When the catch of a waffle maker's baking plate is released with that half uppermost, the plate must not fall out; this part holds it until it is pulled by hand. Measured in mm from the appliance's middle (x), heel end (y) and joint (z), a 3.5 screw at (47, 200) can clamp the part on the tray at z 13.5. The plate's side is at x 58.5 at its back edge, z 8.5, and leans in by 2° toward the joint. A notch centred on y 200 is 7.5 wide and runs from z 6 to the plate's rim at z 0; its floor, at x 57.7 at z 6, leans alike, which makes it 0.7 deep. A lifting tab starts at y 204. Past the joint, the closed other half leaves 5 mm free beside its plate. The plate weighs under 0.3 kg, idles near 190 °C and is pressed in toward the tray; 120,000 parts a year.

The part must give way both when the plate is pressed in and when it is pulled out, thousands of times and hot. Hard 301 stainless strip, 0.3 mm thick, keeps its spring at 190 °C and needs no plating. It is stamped and bent in a progressive die, with bend radii of 1.8 mm, six times the thickness.

A flat foot with a 3.9 mm hole lies under the screw. The strip then turns up beside the plate, and its nose enters the notch by about 0.7 mm. The notch is longer than the nose, so a released plate can move out a little before the notch's end meets it.

Both flanks of the nose slope, which lets the plate ride over it in either direction. The free end flares outward as a lead-in. A width of 6.5 mm leaves 0.5 mm each side in the notch and stays clear of the lifting tab.

The free end stands 1.3 mm past the joint, only 0.75 mm along from the tab that the user pulls, and square corners there could cut a finger. Both corners are therefore rounded to a radius of 2 mm, and the clips are tumbled after bending to deburr all edges.

The model, in OpenSCAD:

```openscad
/*
Side clip. Its nose hooks into the plate's notch, and keeps a released plate from dropping out.

Drawn from the screw hole: X runs outward to the plate's side, and Z from the tray's face toward the joint, against the brief's z.
*/

$fn = 96;
eps = 0.01;

CLEAR = 3.9;
PLATE_W = 117;
NOTCH = 0.8;  // to its floor from the plate's back edge; the side leans in, so the notch is 0.7 deep
SIDE_T = 0.3;
SIDE_W = 6.5;
SIDE_R = 1.8;
END_R = 2;  // corners of the free end, beside the tab that fingers pull; all edges are deburred
SCREW_X = 47;
PLATE_SIDE = PLATE_W / 2 - SCREW_X;
SIDE_CLIP = [
    [-3.8, SIDE_T / 2],
    [PLATE_SIDE + 0.8, SIDE_T / 2],
    [PLATE_SIDE + 0.3, 8.5],
    [PLATE_SIDE - NOTCH - 0.5, 10.8],
    [PLATE_SIDE + 2.2, 14.7]
];

// Unit normal to the left of the run from a to b
function normal(a, b) = [a.y - b.y, b.x - a.x] / norm(b - a);

// Line at a distance to the left of the middle line, whose bends have radius r
function side(middle, r, distance) =
    let (
        last = len(middle) - 1,
        normals = [for (i = [0 : last - 1]) normal(middle[i], middle[i + 1])]
    )
    [
        middle[0] + distance * normals[0],
        for (i = [1 : last - 1])
            let (
                m = normals[i - 1],
                n = normals[i],
                bend = atan2(cross(m, n), m * n),
                turn = sign(bend),
                centre = middle[i] + turn * r * (m + n) / (1 + m * n),
                start = atan2(m.y, m.x),
                steps = ceil(abs(bend) / 360 * $fn)
            )
            for (k = [0 : steps])
                let (a = start + bend * k / steps)
                centre + (distance - turn * r) * [cos(a), sin(a)],
        middle[last] + distance * normals[last - 1]
    ];

// A bent strip along a middle line in XZ; radius is that of the inside of each bend.
module strip(middle, thickness, radius, width) {
    r = radius + thickness / 2;
    left = side(middle, r, thickness / 2);
    right = side(middle, r, -thickness / 2);
    rotate([90, 0, 0])
        linear_extrude(width, center = true)
            polygon(concat(left, [for (i = [len(right) - 1 : -1 : 0]) right[i]]));
}

// Cuts both corners of the strip's free end round.
module end_corners() {
    tip = SIDE_CLIP[len(SIDE_CLIP) - 1];
    run = tip - SIDE_CLIP[len(SIDE_CLIP) - 2];
    translate([tip.x, 0, tip.y])
        rotate([0, -atan2(run.y, run.x), 0])
            linear_extrude(SIDE_T + 2 * eps, center = true)
                for (s = [0, 1])
                    mirror([0, s])
                        translate([-END_R, SIDE_W / 2 - END_R])
                            difference() {
                                square(END_R + eps);
                                circle(END_R);
                            }
}

difference() {
    strip(SIDE_CLIP, SIDE_T, SIDE_R, SIDE_W);
    end_corners();
    translate([0, 0, -eps])
        cylinder(d = CLEAR, h = SIDE_T + 2 * eps);
}
```
